When a pole of our circuit breaker opens, its main contacts part first and two longer fingers last. We need the fixed piece that those two fingers leave, where an arc of up to 50 kA (105 kA peak) is drawn.

Heights are from the middle of the fixed copper bar, which is 40 mm wide:
- The bar's end face reaches up to 8 mm. A copper block continues it flush, from 8 to 22 mm. The piece sits on this face and passes its current into it.
- The main contact below ends at 4.5 mm.
- The fingers' tips are 5 mm wide, 5.8 mm either side of the middle, and touch from 6 to 16 mm. Each presses with about 42 N.
- A steel runner, 2 mm thick, lies on the same face from 5 mm upward and leads the arc away. It will be notched round this piece.

One per pole, three poles, 3,000 breakers: 9,000 a year, for 12,000 operations each.

Tungsten-copper is used because the arc starts here each time: the tungsten resists burning and the copper carries the current. The piece is pressed and sintered, and a plain flat block suits that process.

- **Width, 18 mm:** the two tips span 2 × (5.8 + 2.5) = 16.6 mm, so 0.7 mm is left beyond each.
- **Height, 13 mm:** it begins 5 mm above the bar's middle, 0.5 mm clear of the main contact. That gives 1 mm below the tips and 2 mm above.
- **Thickness, 2 mm:** the same as the runner's. The faces are flush, so the arc's foot meets no step on its way up.
- **Back:** flat. 10 mm of its height lies on the block and 3 mm on the bar, so the braze has 18 × 13 = 234 mm² to carry current and heat.

It has no holes or bevels. How much burns away at 50 kA must be tested.

The part in build123d (millimetres):

```python
"""Arcing contact. y = 0 is its lower edge, 5 mm above the bar's middle, and y runs up; z = 0 is its brazed back."""

import math
from build123d import *

P = Vector
TIP_T = 2
ARCING_CONTACT = (18, 13)


def rect(u0, u1, v0, v1, r=0):
    return outline([(u0, v0), (u1, v0), (u1, v1), (u0, v1)], r)


def outline(points, r=0):
    """A polygon with its corners rounded by r; a third number on a corner is its own radius."""
    radii = [p[2] if isinstance(p, tuple) and len(p) > 2 else r for p in points]
    corners = [P(*tuple(p)[:2]) for p in points]
    if sum(a.cross(b).Z for a, b in zip(corners, corners[1:] + corners[:1])) < 0:
        corners, radii = corners[::-1], radii[::-1]
    with BuildSketch(mode=Mode.PRIVATE) as sketch:
        Polygon(*corners, align=None)
        for radius in sorted(set(radii) - {0}):
            fillet([v for v in sketch.vertices() if any(k == radius and (P(v) - c).length < 1e-6 for c, k in zip(corners, radii))], radius)
    return sketch.sketch


def pad(plane, sketch, a, b, draft, mode, r=0):
    start, way = plane.offset(a), plane.z_dir * math.copysign(1, b - a)
    if not draft:
        extrude(start * sketch, abs(b - a), dir=way, mode=mode)
        return
    faces = [f if f.normal_at().Z > 0 else -f for f in (sketch if b > a else sketch.mirror(Plane.XZ)).faces()]
    solids = [Solid.extrude_taper(f, (0, 0, abs(b - a)), draft) for f in faces]
    if r:
        solids = [s.fillet(r, s.faces().sort_by(Axis.Z)[-1].edges()) for s in solids]
    add([Plane(start.origin, start.x_dir, way) * s for s in solids], mode=mode)


def pad_z(sketch, a, b, draft=0, r=0):
    pad(Plane.XY, sketch, a, b, draft, Mode.ADD, r)


def cut_z(sketch, a, b, draft=0, r=0):
    pad(Plane.XY, sketch, a, b, draft, Mode.SUBTRACT, r)


def blank(sketch, t, *openings):
    """A flat piece on z = 0 with its holes."""
    pad_z(sketch, 0, t)
    for opening in openings:
        cut_z(opening, 0, t)


def contact_pad(width, height):
    with BuildPart() as part:
        blank(rect(-width / 2, width / 2, 0, height), TIP_T)
    return part.part


result = contact_pad(*ARCING_CONTACT)
```
